- This plate closes a quadcopter's body from below and carries electronics above and the payload mount beneath.
- Datum: body's middle, nose toward −y; the plate's top lies on the rails.
- Rails: M3 threads at (±79.5, ±24) and (±79.5, ±78). End beams: M3 at (±45, ±127).
- Hinge lugs hang below the rails at |x| = 74 to 85, |y| = 99 to 139.
- M3 screws from below hold the power board at (±47, 18) and (±47, 100), the autopilot at (±35, −37) and (±35, −1), and the radio at (±25, −68).
- Payload mount: M3 at (±59, ±56), 49 N in all.
- Cable passages at (0, −98) and (0, 8), for bundles up to 16 × 6 mm.
- Air inlet of at least 1,000 mm² under a 78 × 44 mm filter centred on (0, 84).
- Spray from below. 120 needed yearly.

A flat plate with many holes is drilled and routed from sheet without tooling. Phenolic laminate is chosen because live boards stand 8 mm or less above it, and it insulates where carbon plate would conduct.

The thickness is 2.5 mm. Each payload screw carries 49/4 = 12.3 N, 20.5 mm inside the rail's screw line. Over the 54 mm between two rail screws that gives 12.3 × 20.5 × 6 / (54 × 2.5²) = 4.5 MPa, which leaves room for landing shocks.

The plate is 168 mm wide between the hinges. It narrows to 147 mm beside the first lugs and to 132 mm at both ends, where its edge stays 8 mm inside the outer lugs.

The end beams' floors begin only at |y| = 107. A plate that narrowed to 132 mm at |y| = 90 would leave a gap 8 mm wide and 17 mm long beside the rail at each corner, about 580 mm² in all, and spray would enter there past the filter. So the plate stays 147 mm wide out to |y| = 107 and narrows to 132 mm only there, with 2 mm corners at that step. This leaves 0.5 mm to the lugs, and 1 mm to the hinge knuckles, which turn from |y| = 108 outward. A bead of sealant closes the joint along rail and beam, and the passage at (0, 8) round its cables. It is laid from inside, clear of the knuckles, before the deck goes on.

All 26 screw holes are 3.4 mm. Two 18 × 7 mm slots pass the cables. The inlet is eight slots of 36 × 4 mm, about 1,125 mm² together, with 5 mm bars between them to support the filter. The outline's other corners are rounded 4 mm.

The part in FreeCAD (millimetres):

```python
"""Belly plate."""

import FreeCAD as App
import Part
from FreeCAD import Vector

CLEAR = {2: 2.4, 3: 3.4, 4: 4.5}
RAIL_IN = 74
RAIL_T = 11
RAIL_OUT, RAIL_MID = RAIL_IN + RAIL_T, RAIL_IN + RAIL_T / 2
BEAM_BACK = 107  # the end beams' floors begin here
BEAM_FLOOR_SCREW = (45, -127)
RIB_Y = (24, 78)
BELLY_SCREW_Y = tuple(s * y for y in RIB_Y for s in (-1, 1))
BELLY_T = 2.5
BELLY_END = 146
CRADLE_POST = (59, 56)
INLET_Y = 84
INLET_SLOT = (36, 4)
INLET_PITCH = 9
INLET_COUNT = 8
BOARD_Y = 59
BOARD_HOLES = (47, 41)
PILOT_Y = -19
CARRIER_SCREWS = (35, 18)
RADIO_Y = -68
RADIO_SCREW_X = 25


def both_sides(half):
    """A closed outline from its half at +x."""
    return [*half, *[(-x, y) for x, y in reversed(half) if x], half[0]]


def four(x, y):
    return [(x, -y), (-x, -y), (-x, y), (x, y)]


def slot(length, width):
    """A slot cutter along x, centred on the origin."""
    r = width / 2
    a = length / 2 - r
    wire = Part.Wire([
        Part.LineSegment(Vector(-a, -r, 0), Vector(a, -r, 0)).toShape(),
        Part.Arc(Vector(a, -r, 0), Vector(a + r, 0, 0), Vector(a, r, 0)).toShape(),
        Part.LineSegment(Vector(a, r, 0), Vector(-a, r, 0)).toShape(),
        Part.Arc(Vector(-a, r, 0), Vector(-a - r, 0, 0), Vector(-a, -r, 0)).toShape(),
    ])
    return Part.Face(wire).extrude(Vector(0, 0, BELLY_T))


BELLY_RAIL_HOLES = [(s * RAIL_MID, y) for y in BELLY_SCREW_Y for s in (1, -1)]
BELLY_BEAM_HOLES = four(BEAM_FLOOR_SCREW[0], -BEAM_FLOOR_SCREW[1])
BOARD_POSTS = [(x, BOARD_Y + y) for x, y in four(*BOARD_HOLES)]
CARRIER_HOLES = [(x, PILOT_Y + y) for x, y in four(*CARRIER_SCREWS)]
RADIO_HOLES = [(s * RADIO_SCREW_X, RADIO_Y) for s in (1, -1)]
BELLY_HOLES = BELLY_RAIL_HOLES + BELLY_BEAM_HOLES + BOARD_POSTS + CARRIER_HOLES + RADIO_HOLES + four(*CRADLE_POST)
NOSE_LEAD, PAYLOAD_LEAD = (0, -98), (0, 8)  # cable holes


def at_step(edge):
    return abs(abs(edge.CenterOfMass.y) - BEAM_BACK) < 0.1


def upright(shape):
    return [e for e in shape.Edges if abs(e.CenterOfMass.z - BELLY_T / 2) < 0.01]


# wide up to the beams' floors, so that no gap stays open beside the rails
outline = both_sides([(66, -BELLY_END), (66, -BEAM_BACK), (RAIL_IN - 0.5, -BEAM_BACK), (RAIL_IN - 0.5, -87.5), (RAIL_OUT - 1, -84),
                      (RAIL_OUT - 1, 84), (RAIL_IN - 0.5, 87.5), (RAIL_IN - 0.5, BEAM_BACK), (66, BEAM_BACK), (66, BELLY_END)])
belly = Part.Face(Part.makePolygon([Vector(x, y, 0) for x, y in outline])).extrude(Vector(0, 0, BELLY_T))
belly = belly.makeFillet(4, [e for e in upright(belly) if not at_step(e)])
belly = belly.makeFillet(2, [e for e in upright(belly) if at_step(e)])

cutters = [Part.makeCylinder(CLEAR[3] / 2, BELLY_T, Vector(x, y, 0)) for x, y in BELLY_HOLES]
for x, y in (NOSE_LEAD, PAYLOAD_LEAD):
    cutters.append(slot(18, 7).translated(Vector(x, y, 0)))
inlet = slot(*INLET_SLOT).rotated(Vector(0, 0, 0), Vector(0, 0, 1), 90)
for i in range(INLET_COUNT):  # air inlet, out of the rain
    cutters.append(inlet.translated(Vector((i - (INLET_COUNT - 1) / 2) * INLET_PITCH, INLET_Y, 0)))

result = belly.cut(cutters)
Part.show(result)
```
